Please design the folding carry handle of a shopping basket. Datum: the middle of its hinge line, handle folded forward; x along the basket, y to the rear, z up.

- It hinges in two 16.3 mm holes through lips 2.5 mm thick, with outer faces at x = ±217.5. Behind them there is room to x = ±208.6, where a wall leans out 5 degrees upward, and to y = ±10.5.
- Folded, it rests on a ledge at z = -12, below the rim at z = 16. It lies between the lips' outline (435 x 308, corners 50.5) and the basket's (465 x 353, corners 68), both slightly bowed.
- Shoulders rising from y = 12.5, with top edges at y = 13, z = 16, stop it just past upright.

One hand lifts 167 N at its middle. It must stand out against a black tub and go on by hand without loose parts. We need 150,000 a year.

The handle must lie in a narrow band round the rim, so I make it a bail that fills that band: 24 mm high, 14 deep at the sides and 22 in front. With that height its arms meet the shoulders at 93.5 degrees.

It is injection moulded in orange PP, coloured right through. Solid, it would sink and cool slowly, so it is cored from below to walls of about 2.5 to 3.2 mm, with zigzag ribs against twisting. Two places differ: the outer wall swells to 4.9 mm at its beads, which cool last and may sink a little, and the top skin thins to 1.8 mm under the flutes. Eight shallow flutes mark the place for the hand.

The pivots are moulded on and split. Two stiff lands, tied by a web, lie above and below when the handle is upright, and take 84 N a side. Between them two fingers stand 0.3 mm inside the lands, so they carry nothing. Their barbs catch about 1.5 mm behind the lip. Each arm ends in a thin cheek at x = 228, which leaves the fingers long enough to bend as they snap in.

The part in FreeCAD (millimetres):

```python
"""Carry handle. About its pivots, lying as when folded: a beaded band that follows the rim."""

import FreeCAD as App
import Part
from FreeCAD import Vector
from math import atan2, cos, degrees, radians, sin, sqrt, tan

LENGTH = 465
WIDTH = 353
WALL = 2.5
DRAFT = 1
FINE_DRAFT = 0.6
PLAY = 0.3
TUB_Y = 154
TUB_R = 48
SIDE_BOW, FACE_BOW = 17, 5.5  # half angles of its bows
RIM_R = 68
LIP_X = 217.5
BAR_H, BAR_GAP, BAR_EDGE, BEAD, GROOVE = 24, 0.8, 2, 3.5, 2.2
FLUTES, FLUTE_PITCH, FLUTE_R, FLUTE_DEPTH = 8, 16.7, 6, 0.7  # the grip in its middle
BAR_WALL, BAR_SKIN, BAR_RIB, BAR_RIBS, BAR_RIB_SLANT = 3.2, 2.5, 1.5, 32, 45
PIVOT_D, PIVOT_WEB, CHEEK_X, FINGER_W, FINGER_T, FINGER_SLIT = 16, 2, 228, 6.6, 2.4, 1.2
BARB, BARB_L, BARB_LAND = 1.7, 4, 0.8
PIVOT_TIP = LIP_X - WALL - 3 * PLAY - BARB_L
LEAD_IN = 0.5
SIDES = (-1, 1)
ORIGIN, X_AXIS, Z_AXIS = Vector(0, 0, 0), Vector(1, 0, 0), Vector(0, 0, 1)


def slope(angle):
    return tan(radians(angle))


def plan_points(x, y, r):
    """The ends and middles of a plan's arcs, counterclockwise from +x."""
    a, b = slope(SIDE_BOW / 2), slope(FACE_BOW / 2)
    cx = (x - r - a * (y - r)) / (1 - a * b)
    cy = y - r - b * cx
    corner = [
        Vector(cx + r * cos(radians(angle)), cy + r * sin(radians(angle)), 0)
        for angle in (SIDE_BOW, 45, 90 - FACE_BOW)
    ]
    half = [Vector(x, 0, 0), *corner, Vector(0, y, 0), *(Vector(-p.x, p.y, 0) for p in corner[::-1])]
    return half + [p * -1 for p in half] + half[:2]


def plan(x, y, r):
    """The basket's plan, by half length, half width and corner radius: four bows and four corners."""
    points = plan_points(x, y, r)
    return Part.Wire([Part.Arc(*points[k : k + 3]).toShape() for k in range(1, 16, 2)])


def half_plan(x, y, r):
    """The edges of the half of a plan that the handle follows, from -x by way of -y to +x."""
    points = plan_points(x, y, r)
    first, *arcs, last = [Part.Arc(*points[k : k + 3]) for k in range(7, 16, 2)]
    return [
        first.toShape((first.FirstParameter + first.LastParameter) / 2, first.LastParameter),
        *(arc.toShape() for arc in arcs),
        last.toShape(last.FirstParameter, (last.FirstParameter + last.LastParameter) / 2),
    ]


def station(edges, t):
    """The point and the tangent at a fraction of the length of a chain of edges."""
    distance = t * sum(edge.Length for edge in edges)
    for edge in edges:
        if distance <= edge.Length:
            break
        distance -= edge.Length
    u = edge.getParameterByLength(distance)
    return edge.valueAt(u), edge.tangentAt(u)


def rim_size(inset):
    return LENGTH / 2 - inset, WIDTH / 2 - inset, RIM_R - inset


def lip_size(grow):
    return LIP_X + grow, TUB_Y + grow, TUB_R + WALL + grow


def polygon(points):
    return Part.makePolygon([*points, points[0]])


def bar(length, profile):
    """A bar along x, centred, from its profile in y and z."""
    face = Part.Face(polygon([Vector(-length / 2, y, z) for y, z in profile]))
    return face.extrude(Vector(length, 0, 0))


def turned(profile, out):
    """A body turned about the x axis, from x and radius; its seam lies towards out."""
    face = Part.Face(polygon([X_AXIS * x + out * r for x, r in profile]))
    return face.revolve(ORIGIN, X_AXIS, 360)


def pivot_cores():
    """The room into which a pivot's two fingers give, above and below its web."""
    high = (PIVOT_D - PIVOT_WEB) / 2 - PLAY - FINGER_T
    wide = FINGER_W + 2 * FINGER_SLIT
    sections = []
    for x, grow in ((PIVOT_TIP, 0), (PIVOT_TIP + BAR_H, BAR_H * slope(FINE_DRAFT))):
        y = wide / 2 + grow
        low, top = PIVOT_WEB / 2 - grow, PIVOT_WEB / 2 + high + grow
        sections.append(polygon([Vector(x, -y, low), Vector(x, y, low), Vector(x, y, top), Vector(x, -y, top)]))
    core = Part.makeLoft(sections, True, True)
    return [core, core.mirror(ORIGIN, Z_AXIS)]


def pivot():
    """A split pin that grows from the arm's outer cheek. Two stiff lands, tied by a web, bear the load; two fingers between them stand clear of the hole, and snap their barbs behind the lip."""
    r, neck, back = PIVOT_D / 2, PIVOT_TIP + BARB_L, LENGTH / 2 - GROOVE + LEAD_IN
    wide = FINGER_W + 2 * FINGER_SLIT
    slots = [
        Part.makeBox(2 * CHEEK_X + 2, wide, r, Vector(-CHEEK_X - 1, -wide / 2, s * r - r / 2))
        for s in SIDES
    ]
    lands = turned(
        [(back, 0), (back, r), (PIVOT_TIP + 2 * LEAD_IN, r), (PIVOT_TIP, r - LEAD_IN), (PIVOT_TIP, 0)],
        Z_AXIS,
    ).cut(slots)
    fingers = turned(
        [
            (back, 0),
            (back, r - PLAY),
            (neck, r - PLAY),
            (neck, r + BARB),
            (neck - BARB_LAND, r + BARB),
            (PIVOT_TIP, r - LEAD_IN),
            (PIVOT_TIP, 0),
        ],
        Vector(0, 1, 0),
    ).common(Part.makeBox(LENGTH, FINGER_W, BAR_H, Vector(-LENGTH / 2, -FINGER_W / 2, -BAR_H / 2)))
    return lands.fuse(fingers)


x, h = LENGTH / 2, BAR_H / 2
groove = Part.BSplineCurve()
groove.interpolate(
    Points=[Vector(x - GROOVE, 0, 0), Vector(x, 0, h - BEAD)], InitialTangent=Z_AXIS, FinalTangent=Z_AXIS
)
pull = 1.15 * BEAD * sqrt(2) / 3
bead = Part.BezierCurve()
bead.setPoles(
    [
        Vector(x, 0, h - BEAD),
        Vector(x, 0, h - BEAD + pull),
        Vector(x - BEAD + pull, 0, h),
        Vector(x - BEAD, 0, h),
    ]
)
above = [groove.toShape(), bead.toShape(), Part.makeLine(Vector(x - BEAD, 0, h), Vector(x - 30, 0, h))]
below = [edge.mirror(ORIGIN, Z_AXIS) for edge in above[::-1]]
half = Part.Face(
    Part.Wire(
        [
            *above,
            Part.makeLine(Vector(x - 30, 0, h), Vector(x - 30, 0, 0)),
            Part.makeLine(Vector(x - 30, 0, 0), Vector(x - GROOVE, 0, 0)),
        ]
    )
)
section = Part.Wire([*below, *above, Part.makeLine(Vector(x - 30, 0, h), Vector(x - 30, 0, -h))])
section = section.rotated(ORIGIN, Z_AXIS, 180)

path, spine, behind = (
    half_plan(*size) for size in (rim_size(0), rim_size(h), lip_size(BAR_GAP + FLUTE_DEPTH - FLUTE_R))
)
behind_length = sum(edge.Length for edge in behind)
flutes = [
    station(behind, 0.5 + (k - (FLUTES - 1) / 2) * FLUTE_PITCH / behind_length)[0] for k in range(FLUTES)
]

band = Part.Wire(path).makePipeShell([section], True, True)
end = half.revolve(ORIGIN, Vector(-1, 0, 0), 180)
handle = band.fuse([end, end.mirror(ORIGIN, X_AXIS)]).removeSplitter()

lip = Part.makeLoft(
    [
        plan(*lip_size(BAR_GAP + abs(z) * slope(DRAFT))).translated(Vector(0, 0, z))
        for z in (-h - 1, 0, h + 1)
    ],
    True,
    True,
)


def is_lip_edge(edge):
    """Whether an edge runs along the top or bottom of the band's inner face."""
    if edge.Length <= h:
        return False
    middle = edge.valueAt(edge.getParameterByLength(edge.Length / 2))
    return abs(middle.z) > 0.6 * h and lip.distToShape(Part.Vertex(middle))[0] < 0.01


handle = handle.cut(lip)
handle = handle.makeFillet(BAR_EDGE, [edge for edge in handle.Edges if is_lip_edge(edge)])

for at in flutes:
    for s in SIDES:
        handle = handle.cut(Part.makeCone(FLUTE_R, FLUTE_R + h * slope(DRAFT), h, at, Vector(0, 0, s)))
scoops = [
    Part.makeCylinder(FLUTE_R, WIDTH, Vector(at.x, 0, s * (h + FLUTE_R - FLUTE_DEPTH)), Vector(0, -1, 0))
    for at in flutes
    for s in SIDES
]
handle = handle.cut(scoops)

# pockets from below, with zigzag ribs against twisting
top = h - BAR_SKIN
narrow = (BAR_H - BAR_SKIN) * slope(FINE_DRAFT)
rib = bar(
    1.5 * BAR_H,
    [(-BAR_RIB / 2, -h), (BAR_RIB / 2, -h), (BAR_RIB / 2 + narrow, top), (-BAR_RIB / 2 - narrow, top)],
)
ribs = []
for k in range(BAR_RIBS):
    t = (k + 1.5) / (BAR_RIBS + 2)
    point, along = station(spine, t)
    angle = degrees(atan2(along.y, along.x)) + (-1) ** k * BAR_RIB_SLANT
    ribs.append(rib.transformed(App.Placement(point, App.Rotation(Z_AXIS, angle)).toMatrix()))
outer, inner = (
    Part.makeLoft(
        [plan(*size).translated(Vector(0, 0, z)) for size, z in zip(sizes, (-h, top))],
        True,
        True,
    )
    for sizes in (
        (rim_size(GROOVE + BAR_SKIN), rim_size(GROOVE + BAR_SKIN + narrow)),
        (lip_size(BAR_GAP + BAR_WALL), lip_size(BAR_GAP + BAR_WALL + narrow)),
    )
)
pivot_edge = -PIVOT_D / 2 - LEAD_IN
pivot_room = bar(LENGTH, [(pivot_edge, -h), (WIDTH, -h), (WIDTH, top), (pivot_edge - narrow, top)])
pockets = outer.cut(inner).cut(pivot_room).cut(ribs)
handle = handle.cut(pockets)

# each arm ends in a cheek, which leaves the pivot's fingers long
middle_y = BAR_H / 2 - FINGER_W / 2 - FINGER_SLIT
sections = []
for z in (-h, 0, h):
    flare = abs(z) * slope(DRAFT)
    dx, dy = CHEEK_X + flare, BAR_H / 2 + flare
    sections.append(
        polygon(
            [
                Vector(-dx, middle_y - dy, z),
                Vector(dx, middle_y - dy, z),
                Vector(dx, middle_y + dy, z),
                Vector(-dx, middle_y + dy, z),
            ]
        )
    )
handle = handle.cut(Part.makeLoft(sections, True, True))

pin, cores = pivot(), pivot_cores()
for turn in (0, 180):
    handle = handle.fuse(pin.rotated(ORIGIN, Z_AXIS, turn))
for turn in (0, 180):
    handle = handle.cut([core.rotated(ORIGIN, Z_AXIS, turn) for core in cores])

result = handle.removeSplitter()
Part.show(result)
```
